Please design the fixed panel behind the lid of a floor disinfection robot. Datum: robot centre on the floor, y rearward, z up.

- Its top continues a crowned face, 75 mm high at the centre, with radii of 900 across and 3,000 along. The white rim around it starts at radius 152; leave an even groove that can be wiped.
- The lid ends at y = 76.55, bowed 4 forward at x = ±144, which makes 2.95 at its corners on radius 144.
- The shell's sub-deck lies 4.5 under the face. It has eight cups, 5.6 wide, with floors 8.6 under the face and 2.5 holes, at (±14.5, 83), (±41.5, 83), (±100, 88) and (±30, 128).
- The lid's arms, 13.6 wide at x = ±28, pivot at y = 96.5, z = 68.2. Open, they must stop with their upper faces at z = 70.1. Their inner curve passes the panel's front edge at radius 20.2 from the pivot. Their pins, 4 thick and from x = ±18 to ±38, lie in 4.25 saddles that are open above; the panel must keep them in and let them turn.

A hand may lean on it with 100 N. It is wiped with disinfectant, and 20 are needed a year.

The panel has to look clean from above, carry a leaning hand and stop the open lid. Twenty a year do not pay for a mould, so it is sintered in PA12, face down, and painted.

- The skin is 2.4 mm thick and follows the crown. The front edge starts at y = 77.45, which leaves a 0.9 mm seam and keeps its top corner 19.9 mm from the lid's pivot, inside the arms' 20.2 mm curve.
- The round edge lies at radius 144 and turns down to 4.2 mm under the face. It stands 0.3 mm above the sub-deck, so a leaning hand closes that gap and the shell takes the load.
- Eight bosses, 5 mm at their tips, stand on the cup floors. Their 1.75 mm pilots take screws from below and end 2 mm under the face, so nothing shows on top.
- Two pads, 13 × 6 mm, reach down to z = 70.1 and stop the arms.
- The skin keeps the lid's pins in their saddles. Over their outer ends it leaves 0.17 mm, which the scatter of sintering can use up: swing the lid once the panel is screwed on, and scrape the skin there if it drags.

CAD program (CadQuery, mm):

```python
"""Rear panel."""

import math
import cadquery as cq

THIN = 2
DRAFT = 1
SMALL = 2.2  # thread-forming screws
PILOT = {SMALL: 1.75}
BOSS = {SMALL: 5}
CROWN_Z, CROWN_ACROSS, CROWN_ALONG = 75, 900, 3000  # height in the middle, radii across and along
DECK_R = 144
GROOVE = 4.5
PANEL = 2.4
REAR_SEAM, REAR_BOW, REAR_GAP = 77, 4, 0.9
REAR_SCREWS = [(s * x, y) for x, y in ((14.5, 83), (41.5, 83), (100, 88), (30, 128)) for s in (1, -1)]
PANEL_SEAT = 8.6  # the panels' bosses end this far under the crown
HINGE_X = 28
HINGE_Z = 68.2
NECK_T = 14
SPOKE_T = 3.8
SHELF_Z = 50


def lean(height, draft=DRAFT):
    return abs(height) * math.tan(math.radians(draft))


def crown(x, y):
    """Height of the top face."""
    return CROWN_Z - x * x / (2 * CROWN_ACROSS) - y * y / (2 * CROWN_ALONG)


def peg(x, y, root, tip, d):
    """A round boss, d across at its tip and wider toward its root."""
    cone = cq.Solid.makeCone(
        d / 2 + lean(tip - root), d / 2, abs(tip - root), cq.Vector(x, y, root), cq.Vector(0, 0, tip - root)
    )
    return cq.Workplane(obj=cone)


def bar(x0, x1, y0, y1, root, tip, r):
    """A rib or pad with corners of radius r, true at its tip."""
    outline = cq.Sketch().rect(x1 - x0, y1 - y0).vertices().fillet(r)
    return (
        cq.Workplane("XY", origin=((x0 + x1) / 2, (y0 + y1) / 2, tip))
        .placeSketch(outline)
        .extrude(root - tip, taper=-DRAFT)
    )


def under(depth):
    """All that lies this far or further under the crowned top."""
    steps = range(-150, 151, 15)
    points = [[cq.Vector(x, y, crown(x, y) - depth) for y in steps] for x in steps]
    surface = cq.Face.makeSplineApprox(points, tol=1e-4, minDeg=6, maxDeg=6)
    return cq.Workplane(obj=cq.Solid.extrudeLinear(surface, cq.Vector(0, 0, -100)))


def panel_seat(x, y):
    return round(crown(x, y) - PANEL_SEAT, 1)


def seam(y, bow):
    """All behind a bowed seam."""
    half, far = DECK_R + 10, 200
    end = y - bow * (half / DECK_R) ** 2
    return (
        cq.Workplane("XY")
        .moveTo(-half, end)
        .threePointArc((0, y), (half, end))
        .lineTo(half, far)
        .lineTo(-half, far)
        .close()
        .extrude(CROWN_Z + 5)
    )


def deck_disc(thickness, skirt):
    """The dark deck in one, with its edge turned down."""
    inside = peg(0, 0, SHELF_Z, CROWN_Z, 2 * (DECK_R - THIN) - 0.4).intersect(under(thickness))
    return (
        peg(0, 0, SHELF_Z, CROWN_Z + 1, 2 * DECK_R - 0.4)
        .intersect(under(0))
        .cut(under(skirt))
        .faces(">Z")
        .edges()
        .fillet(0.5)
        .cut(inside)
    )


panel = deck_disc(PANEL, GROOVE - 0.3).intersect(seam(REAR_SEAM + REAR_GAP / 2, REAR_BOW))

for x in (HINGE_X, -HINGE_X):  # the open lid's stops
    panel = panel.union(
        bar(
            x - NECK_T / 2 + 0.5,
            x + NECK_T / 2 - 0.5,
            REAR_SEAM + 1,
            REAR_SEAM + 7,
            crown(x, REAR_SEAM) - 1.4,
            HINGE_Z + SPOKE_T / 2,
            1,
        )
    )

for x, y in REAR_SCREWS:
    seat = panel_seat(x, y)
    pilot = cq.Workplane("XY", origin=(x, y, seat)).circle(PILOT[SMALL] / 2).extrude(crown(x, y) - 2 - seat)
    panel = panel.union(peg(x, y, crown(x, y) - 1.2, seat, BOSS[SMALL])).cut(pilot)

result = panel
```
